Links the two sprung wheel carriers of a robot so that its body does not lean, while one wheel may still ride over a sill. Datum: the robot's centre plane and wheel axis; heights from the floor.
- Carriers: ball eyes, bored to suit, at x ±143, from 64 to 70 mm ahead of the wheel axis, 97 high. Behind each eye 12 mm of hole is free. Carriers move 16 mm up and down.
- Body: two bearings, bored to suit, at x ±115, 155 mm ahead and 97 high, each 12 mm wide.
- Stiffness at the eyes, one wheel against the other: at least 25 N/mm.
- Working case: one wheel 12 mm higher.
- It should come off without tools at the eyes.
- 2,000 a year.

A plain U of round spring wire needs no joints: its back twists in the bearings and its legs act as levers 88 mm long. At 10 mm diameter the twist gives 79,000 × 982 / 286 / 88² = 35 N/mm, and bending of the legs lowers that to about 30. A 9 mm bar would give about 20, too soft.

With one wheel 12 mm up, at most 360 N acts on each leg. The torque is 32 N m and the shear stress 16 × 32,000 / (π × 1,000) = 163 MPa. The legs bend with 32,000 / 98 mm³ = 327 MPa at their roots. Both are modest for oil-tempered wire.

The bends have a 20 mm radius on the centreline, mild enough to form cold. They begin at x = 123, just outside the bearings. The legs run straight through the eyes and end 7 mm beyond them. As the carriers move they slide by 1.5 mm, so the ends stay loose, and the bar pulls out once its bearings are open. The bar is blackened.

The model, in build123d:

```python
"""Anti-roll bar. Holds the body upright on the wheels' track, and twists when one wheel rides higher. Its legs slide in ball eyes of the carriers, and pull out once its bearings are open.

The origin is on the axis of its back, in the robot's centre plane, 155 ahead of the wheel axis and 97 above the floor; +Y points ahead and +Z up.
"""

from build123d import *

SLIDE_X = 143
TORSION_D, TORSION_BEND, TORSION_TIP = 10, 20, 57  # about 30 N/mm between the wheels, the legs' bending included
CASTER_AT = (80, 155)


def facing(x, y, z):
    """A plane that faces backward, toward -Y."""
    return Plane((x, y, z), (1, 0, 0), (0, -1, 0))


TORSION_Y = CASTER_AT[1]

leg = TORSION_TIP - TORSION_Y
with BuildPart() as part:
    with BuildLine():
        FilletPolyline((SLIDE_X, leg), (SLIDE_X, 0), (-SLIDE_X, 0), (-SLIDE_X, leg), radius=TORSION_BEND)
    with BuildSketch(facing(SLIDE_X, leg, 0)):
        Circle(TORSION_D / 2)
    sweep()

result = part.part
```
